- Joins a 70 mm bore rubber hose to an aluminium charge air tank; one for the inlet, one for the outlet.
- Datum: the outer face of the tank's flat wall, which is 4 mm thick. The port stands square to it.
- The tank's roof curves round the port's axis at an outer radius of 45 mm; anything on the wall must stay inside that, with room for a weld. The roof is 4 mm thick and the wall is welded in flush with its front edge, so their seam runs at a radius of 41 mm.
- The hose is clamped between the wall and a plane 78 mm in front of it, and needs at least 25 mm of seat.
- Air at up to 200 °C and 200 kPa.
- That pressure pushes the whole tank back from the hose with 770 N.
- 3,000 a year.

The hose must not creep off under pressure, so its 70 mm seat ends in a bead 73 mm across. The seat is 30 mm long, and a tapered lead-in helps the hose over the bead. The port is turned from 6061 tube. Its 65 mm bore leaves 2.5 mm of wall at the seat, where 200 kPa causes only 0.2 × 65 / (2 × 2.5) = 2.6 MPa.

Behind the seat the tube is 73 mm across, passes through the wall and ends flush with its inside. A collar, 79 mm across, stops it on the outer face. It sets the depth without a jig and feeds the fillet weld. It leaves 5.5 mm to the edge of the roof, but only 41 − 39.5 = 1.5 mm to the seam between wall and roof. The port must therefore be in place before that seam is welded, since a finished bead would hold the collar off the wall; the two welds may run together.

The whole port is 81 mm long, so its mouth stays 1 mm behind the front plane.

CAD program (CadQuery, mm):

```python
"""Air port. The origin is on its axis at the inner end, flush with the inside of the tank's wall;
the wall's outer face is at z = TANK_T, and z runs toward the hose."""

import cadquery as cq

TANK_T = 4
PORT = 73, 65, 81, 70, 30
PORT_COLLAR = 3  # seats the port on its tank, and is melted into the fillet weld


def hose_end(d, seat_d, seat_l):
    """(Diameter, depth from the end) along the lead-in, the bead and the seat."""
    rise = (d - seat_d) / 2
    return [(seat_d, 0), (d, 2 * rise), (d, 3 * rise), (seat_d, 5 * rise), (seat_d, 5 * rise + seat_l), (d, 6 * rise + seat_l)]


d, bore, length, seat_d, seat_l = PORT
r = d / 2
end = [(size / 2, length - depth) for size, depth in hose_end(d, seat_d, seat_l)]
collar = [
    (r, TANK_T + 2 * PORT_COLLAR),
    (r + PORT_COLLAR, TANK_T + PORT_COLLAR / 3),
    (r + PORT_COLLAR, TANK_T),
    (r, TANK_T),
]

port = (
    cq.Workplane("XZ")
    .polyline([(bore / 2, length), *end, *collar, (r, 0), (bore / 2, 0)])
    .close()
    .revolve(360, (0, 0, 0), (0, 1, 0))
)

result = port
```
